- One of the two runners on which a 40 kg spraying drone stands and lands.
- Datum: the middle of the runner.
- Two leg joints, each 36 long and bored 18.25, are glued on at ±88.
- A foam sleeve, 114 long with a 17 mm bore, grips each end and touches the ground. Push-in plugs close the ends.
- Must stand on a 15° slope pointing up or down it, with the centre of mass up to 680 mm above the ground.
- A hard landing on this side alone brings 785 N, shared by both sleeves.
- Wet grass, mud, fertiliser.
- 500 a year.

Slope sets the least length: 680 × tan 15° = 182 mm each side of the middle. The sleeves also need room outside the joints, 106 + 114 = 220 mm. I choose 272 mm each side, 544 mm in all, which tips only at 22° and leaves something for wind.

That length costs strength. If each sleeve touches only at its outer end, 392 N acts 166 mm from the joint's edge and bends the tube with 65 N m. An 18 mm tube with a 1.5 mm wall has a section modulus of 296 mm³, so it sees 220 MPa. That is close to where 6061 yields; 7075-T6 has roughly twice the strength, at nearly the same weight.

It is drawn tube, sawn and anodised. I drill no holes, because the joints are glued and the sleeves grip by stretch. A bent one is replaced from stock tube.

The part in build123d (millimetres):

```python
"""Skid."""

from build123d import *

LEG_D = 18
LEG_WALL = 1.5
SKID_LENGTH = 544


def polygon(points, radius=0):
    points = list(points)
    if sum(a[0] * b[1] - b[0] * a[1] for a, b in zip(points, points[1:] + points[:1])) < 0:
        points.reverse()
    with BuildSketch() as sketch:
        Polygon(*points, align=None)
        if radius:
            fillet(sketch.vertices(), radius)
    return sketch.sketch


def turned(profile):
    """A solid of revolution about z, from (radius, z) corners."""
    with BuildPart() as part:
        revolve(Plane.XZ * polygon(profile), Axis.Z)
    return part.part


outer = LEG_D
inner = LEG_D - 2 * LEG_WALL
height = SKID_LENGTH
z = -SKID_LENGTH / 2

result = turned([(inner / 2, z), (outer / 2, z), (outer / 2, z + height), (inner / 2, z + height)])
```
